- Ties together the base of an enclosed positioning robot, from side to side; one sits in front, one at the rear. 60 a year.
- Datum: mid-width, on the floor's top face.
- Four lengthwise beams, 20 thick and 92 high, cross it on the same floor at ±155 and ±412.
- A deck rests at height 92 out to ±435. A ledge rests at 84 beyond ±440, with an M5 screw at ±455.
- Side panels lie against its ends at ±534, with M4 screws at heights 8 and 60.
- Belt loops 33 high pass through the rear one at ±376, centred at height 46, with a clamp 30 wide that reaches up through the deck.
- A motor bracket on the rear one takes M4 screws at 486 and 512, heights 20 and 72. Cable bundles of up to 14 mm pass at 482, on the left only, height 46.
- Carrying the 90 kg robot puts 220 N upward on each end.
- An antenna works 124 above the floor; no metal.

Metal is ruled out and screws enter from three sides, so I rout the beam from 20 mm phenolic laminate, which takes threads.

The lengthwise beams cross at the same level, so both are halved. My slots open upward, are 20.2 wide, and run 5 below mid-height, so that the cutter's 4.5 corner radii never touch the other beam.

The belt ways are 34 wide, 2 clear of the clamp on each side, and stop 24.5 above the floor, 5 under the belt. That is the weakest section: 220 N x 175 mm on 20 x 24.5² / 6 = 2,000 mm³ gives 19 MPa, which laminate bears easily.

Three long windows, 48 high, take out about 0.7 kg and leave 22 above and below. The top steps down from 92 to 84 at ±435, to carry deck and ledge. A 20 mm hole near the left end passes the cables; its twin near the right end is spare. Both beams are drilled alike, so either fits front or rear.

The part in CadQuery (millimetres):

```python
"""Cross beam. The origin is at mid-width, 44 below the floor's top face; y runs along the beam, to the left."""

import cadquery as cq

SIDES = (1, -1)  # left, right
PITCH = {2.5: 0.45, 3: 0.5, 4: 0.7, 5: 0.8, 6: 1.0, 8: 1.0, 10: 1.5}  # M8 is a fine thread
ROUTER_R = 4.5  # inside corners of routed plates
FLOOR_Z = 32
FLOOR_T = 12
FRAME_Z = FLOOR_Z + FLOOR_T
DECK_Z, DECK_T = 146, 10
LEDGE_T = 18
LEDGE_Z = DECK_Z - LEDGE_T
WELL_Y = 440
PANEL_Y = 534
PANEL_SCREW_Z = (52, 104)
FRAME_T = 20
STRINGER_Y = 155
HALVING_PLAY = 0.2
FRAME_MID = 90
LEDGE_SCREW_Y = 455
WIRE_WAY_Y = 482
WIRE_WAY_Z = 90
WINDOW_H = 48
PULLEY_D = 31
BELT_R = PULLEY_D / 2
TOWER_Y = 412  # outer lengthwise beams
BRACKET_T = 3
BRACKET_HOLE_X, BRACKET_HOLE_Z = 26, (25, 51)
SHAFT_Z = FRAME_MID
Y_BELT_Y = 376
Y_MOTOR_Y = 464
HANGER_W = 30


def tap(body, plane, points, d, depth):
    """A blind thread; its core hole runs three pitches further."""
    return (
        body.copyWorkplane(cq.Workplane(plane))
        .pushPoints(points)
        .hole(d, depth)
        .pushPoints(points)
        .hole(round(d - PITCH[d], 2), depth + 3 * PITCH[d])
    )


STRINGERS = [s * y for y in (TOWER_Y, STRINGER_Y) for s in SIDES]
Y_BRACKET_SCREWS = [(Y_MOTOR_Y - BRACKET_T + h, SHAFT_Z + s * BRACKET_HOLE_X) for h in BRACKET_HOLE_Z for s in SIDES]

top, step, end = DECK_Z - DECK_T, WELL_Y - 5, PANEL_Y
beam = (
    cq.Workplane("YZ")
    .polyline([(-end, FRAME_Z), (end, FRAME_Z), (end, LEDGE_Z), (step, LEDGE_Z), (step, top), (-step, top), (-step, LEDGE_Z), (-end, LEDGE_Z)])
    .close()
    .extrude(FRAME_T / 2, both=True)
    # halving slots
    .pushPoints([(y, top) for y in STRINGERS])
    .rect(FRAME_T + HALVING_PLAY, 2 * (top - FRAME_MID + 5))
    .cutBlind(FRAME_T / 2, both=True)
    # ways for the Y belts
    .pushPoints([(s * Y_BELT_Y, top) for s in SIDES])
    .rect(HANGER_W + 4, 2 * (top - SHAFT_Z + BELT_R + 6))
    .cutBlind(FRAME_T / 2, both=True)
)

# every sharp inside corner of the routed outline gets the cutter's radius
beam = (
    beam.edges("|X")
    .filter(lambda e: FRAME_Z + 1 < e.Center().z < top - 1 and abs(e.Center().y) < end - 1)
    .fillet(ROUTER_R)
)

beam = (
    beam.copyWorkplane(cq.Workplane("YZ"))
    .pushPoints([(0, FRAME_MID)])
    .slot2D(230, WINDOW_H)
    .cutBlind(FRAME_T / 2, both=True)
    .pushPoints([(s * 265, FRAME_MID) for s in SIDES])
    .slot2D(150, WINDOW_H)
    .cutBlind(FRAME_T / 2, both=True)
    .pushPoints([(s * WIRE_WAY_Y, WIRE_WAY_Z) for s in SIDES])
    .circle(20 / 2)
    .cutBlind(FRAME_T / 2, both=True)
    .pushPoints(Y_BRACKET_SCREWS)
    .circle(4 / 2)
    .cutBlind(FRAME_T / 2, both=True)
)

ledge = cq.Plane(origin=(0, 0, LEDGE_Z), xDir=(1, 0, 0), normal=(0, 0, 1))
beam = tap(beam, ledge, [(0, s * LEDGE_SCREW_Y) for s in SIDES], 5, 14)
for s in SIDES:
    beam_end = cq.Plane(origin=(0, s * end, 0), xDir=(0, 0, 1), normal=(0, s, 0))
    beam = tap(beam, beam_end, [(z, 0) for z in PANEL_SCREW_Z], 4, 14)

result = beam
```
